Each rear wheel of a robotic mower is driven through the side wall of a plastic tub. This part carries the wheel's bearings and the gear motor, and closes the wall. Distances run outward from the tub's seat.

- Seat: a 58 mm opening; four bosses for 4.2 mm screws on a 38 mm radius, at 45° to the axes. A gasket lies inside them.
- Gear motor, inboard: its face at −14 mm, 32 mm pilot, four M4 threads on a 22 mm radius, on the axes. Screw heads are 7 mm across; under each, a bonded seal of the same width, 1 mm thick, keeps water out of its hole, which leads into the tub.
- Shaft: two 12 × 28 × 8 bearings, pressed on it, at 9 to 17 and 28 to 36 mm. Its inner head is 20 mm across.
- A 16 × 30 × 7 shaft seal ends at 46 mm; the wheel hub starts at 47 mm.
- Loads: 17 N m about the axis; 480 N upward at 50 mm.
- Rain and wet grass outside.
- 6,000 a year.

The bearings, seal and gear motor must share one axis, so the seats are cut, not cast. I turn the housing from 6061-T6 bar and drill the eight screw holes.

Both bearings slide into one straight bore of 28.01 mm, cut in a single pass from the outer end, which keeps them in line. A shoulder with a 24 mm opening stops the inner one and lets the shaft's head turn freely. A circlip groove behind the outer bearing holds the set, and the seal's 30 mm seat follows.

The snout is 36 mm across. That leaves 4 mm of wall round the bearings and still clears the gear motor's screw heads by 0.5 mm. At the inner end of the bearing bore, 480 N at a 41 mm lever gives 19.7 N m, or about 7 MPa.

The flange is 88 mm across and 6 mm thick. A spigot fills the tub's opening and reaches 14 mm inboard to the gear motor. At 17 N m each M4 screw carries 17 / (4 × 0.022) = 193 N.

The part in build123d (millimetres):

```python
"""Drive housing."""

import math
from build123d import *

SEAT_BORE = 58
SEAT_SCREW_R = 38
HOUSING_R, HOUSING_FLANGE, HOUSING_SPIGOT, SNOUT_D = 44, 6, 14, 36
SHAFT_HEAD = (-10, 9)
DRIVE_BEARING = (12, 28, 8)
SLEEVE_L = 11
BEARING_SEAT = 28.01
SEAL = (16, 30, 7)
GEARBOX_PILOT = 32
GEARBOX_SCREW_R = 22
BEARING_Z = (SHAFT_HEAD[1], SHAFT_HEAD[1] + DRIVE_BEARING[2] + SLEEVE_L)
SNOUT_END = BEARING_Z[1] + DRIVE_BEARING[2] + SLEEVE_L - 1
HIGH = (Align.CENTER, Align.CENTER, Align.MAX)


def polar(radius, count, start=0):
    return [(radius * math.cos(a), radius * math.sin(a)) for a in (math.radians(start + 360 * k / count) for k in range(count))]


def outline(corners):
    """A face through (u, v) or (u, v, radius) corners."""
    with BuildSketch() as sketch:
        with BuildLine():
            Polyline([c[:2] for c in corners], close=True)
        make_face()
        for u, v, *radius in corners:
            if radius and radius[0]:
                fillet(sketch.vertices().sort_by_distance((u, v, 0))[0], radius[0])
    return sketch.sketch


def turned(corners):
    """A solid about z, from (r, z) or (r, z, radius) corners."""
    with BuildPart() as part:
        with BuildSketch(Plane.XZ):
            add(outline(corners))
        revolve(axis=Axis.Z)
    return part.part


def tube(bore, outside, z0, z1):
    return turned([(bore / 2, z0), (outside / 2, z0), (outside / 2, z1), (bore / 2, z1)])


HOUSING_OUTSIDE = [(SNOUT_D / 2 - 0.5, SNOUT_END), (SNOUT_D / 2, SNOUT_END - 0.5), (SNOUT_D / 2, HOUSING_FLANGE), (HOUSING_R - 0.5, HOUSING_FLANGE), (HOUSING_R, HOUSING_FLANGE - 0.5),
                   (HOUSING_R, 0), (SEAT_BORE / 2 - 0.3, 0), (SEAT_BORE / 2 - 0.3, 1 - HOUSING_SPIGOT), (SEAT_BORE / 2 - 1.3, -HOUSING_SPIGOT)]
HOUSING_INBOARD = [(GEARBOX_PILOT / 2 + 0.5, -HOUSING_SPIGOT), (GEARBOX_PILOT / 2, 0.5 - HOUSING_SPIGOT), (GEARBOX_PILOT / 2, 2), (12, BEARING_Z[0] - 3)]
HOUSING_OUTBOARD = [(SEAL[1] / 2 + 0.3, SNOUT_END), (SEAL[1] / 2, SNOUT_END - 0.8), (SEAL[1] / 2, SNOUT_END - SEAL[2] - 0.3), (BEARING_SEAT / 2 + 0.3, SNOUT_END - SEAL[2] - 0.3),
                    (BEARING_SEAT / 2, SNOUT_END - SEAL[2] - 0.7), (BEARING_SEAT / 2, BEARING_Z[0]), (12, BEARING_Z[0])]
CIRCLIP_GROOVE = (29.4, BEARING_Z[1] + DRIVE_BEARING[2], BEARING_Z[1] + DRIVE_BEARING[2] + 1.3)  # DIN 472
SEAT_SCREWS, GEARBOX_SCREWS = polar(SEAT_SCREW_R, 4, 45), polar(GEARBOX_SCREW_R, 4)

with BuildPart() as housing:
    add(turned([*HOUSING_OUTSIDE, *HOUSING_INBOARD, *HOUSING_OUTBOARD[::-1]]))
    add(tube(0, *CIRCLIP_GROOVE), mode=Mode.SUBTRACT)
    with Locations([(*p, HOUSING_FLANGE) for p in SEAT_SCREWS + GEARBOX_SCREWS]):
        Cylinder(2.25, HOUSING_FLANGE + HOUSING_SPIGOT, align=HIGH, mode=Mode.SUBTRACT)

result = housing.part
```
